Four short supports hold the load deck of a transport robot above its frame. Each stands on a 40 mm square steel tube with a 4 mm wall and a 16 mm hole, and the deck's underside lies 33.5 mm above the tube. An M8 screw comes down through the deck and reaches 16 mm into the support. With the load off centre and the brakes on, one support takes 1.5 kN down and about 115 N sideways at its top. A sheet round its foot leaves a 41 mm hole. All four must end at one height, or the deck is bent when it is screwed down. Yearly need: 4,000.

A short round column suits bar stock, so I turn it from S235, which welds to the tube.

The body is 30 mm across. That gives the deck a broad seat and leaves 5.5 mm inside the 41 mm hole for the weld. Round the M8 thread 657 mm² remain, so 1.5 kN makes 2.3 MPa. The sideways 115 N adds only 3.9 N m at the foot.

A 15.8 mm pilot, 4 mm long, drops into the tube's 16 mm hole and centres the post for welding. Its end has a 0.5 mm chamfer, and it doesn't stand out inside the tube. In the finished post the thread is 19 mm deep, 3 mm more than the screw reaches.

Welding pulls the posts out of level, so all four are faced together afterwards to the 33.5 mm height. A post turned to just that height would leave nothing to face, and one that sinks or leans in welding couldn't be brought level. So I turn it 2 mm longer, to 35.5 mm above the pilot, with the thread 21 mm deep so that 19 mm remain after facing.

The part in CadQuery (millimetres):

```python
"""Deck post."""

import cadquery as cq

SLOT_Z0 = 233
SLOT_Z1 = 265
THIN = 1.52
FLOOR_Z = SLOT_Z0 - THIN
TUBE_WALL = 4
POST_D = 30
POST_PILOT_D = 16
FACING = 2  # comes off the top after welding, when all four posts are faced to one height

POST_H = SLOT_Z1 - FLOOR_Z  # once faced
POST_THREAD = 19  # what remains after facing

pilot = (
    cq.Workplane("XY")
    .circle((POST_PILOT_D - 0.2) / 2)
    .extrude(-TUBE_WALL)
    .faces("<Z")
    .chamfer(0.5)
)

post = (
    cq.Workplane("XY")
    .circle(POST_D / 2)
    .extrude(POST_H + FACING)
    .faces(">Z")
    .workplane()
    .hole(8, POST_THREAD + FACING)
    .union(pilot)
)

result = post
```
